- Outer skin of a welding torch's neck. It keeps spatter and fingers off the live conductor and carries the nozzle.
- Datum: outer face of the neck's live collar.
- Inside: a copper conductor in a silicone-glass sleeve, 18 mm outside. They run straight for 46 mm, bend 45° on a 100 mm radius, then run straight for 40 mm.
- The jacket must stay at least 3 mm away from the live collar. A rubber boot covers the gap and the jacket's first 10 mm.
- Far end: flush with the conductor's end; a brass nozzle seat is brazed on there.
- Load: 50 N sideways at the nozzle's mouth, about 10.6 N m where the bend begins.
- Arc heat, spatter, daily wiping.
- 1,500 a year.

Mild steel would rust here, and soft copper would dent. Stainless 304 stays clean, resists the heat and takes silver braze.

The sleeve sets the bore at 18 mm. A 1 mm wall makes the tube 20 mm. Even if it carried the nozzle's load alone, 10.6 N m on a section of 270 mm³ would be 39 MPa.

A curved jacket could not be pushed over a curved conductor with a close sleeve between them. So the three tubes are slid together straight and bent as one, and the conductor and its sleeve serve as the mandrel that keeps this thin wall round. The 100 mm radius is five diameters, which suits such a wall.

The jacket starts 4 mm from the live collar. Its other end is cut square, as a stop and braze joint for the nozzle's seat. The seat is brazed on first, while the jacket is still straight and empty: silver braze flows above 600 °C, and the sleeve bears only 300 °C. A burnt sleeve could make the jacket and the nozzle live.

The part in FreeCAD (millimetres):

```python
"""Neck jacket. The live collar's outer face, the brief's datum, is at z = 226; the neck runs from there toward +z."""

import math

import FreeCAD as App
import Part
from FreeCAD import Vector

COLLAR_END = 226
NECK_JACKET = (20, 1, COLLAR_END + 4)
NECK_BEND = 272
NECK_RADIUS = 100
NECK_ANGLE = 45
NECK_TAIL = 40


def disc(r, z):
    return Part.Face(Part.Wire(Part.makeCircle(r, Vector(0, 0, z))))


def neck_tube(d, wall, start):
    ring = disc(d / 2, start).cut(disc(d / 2 - wall, start)).Faces[0]
    straight = ring.extrude(Vector(0, 0, NECK_BEND - start))

    centre = Vector(NECK_RADIUS, 0, NECK_BEND)
    bend_start = ring.translated(Vector(0, 0, NECK_BEND - start))
    bend = bend_start.revolve(centre, Vector(0, 1, 0), NECK_ANGLE)

    angle = math.radians(NECK_ANGLE)
    bend_end = bend_start.rotated(centre, Vector(0, 1, 0), NECK_ANGLE)
    tail = bend_end.extrude(Vector(math.sin(angle), 0, math.cos(angle)) * NECK_TAIL)

    return straight.multiFuse([bend, tail]).removeSplitter()


result = neck_tube(*NECK_JACKET)
Part.show(result)
```
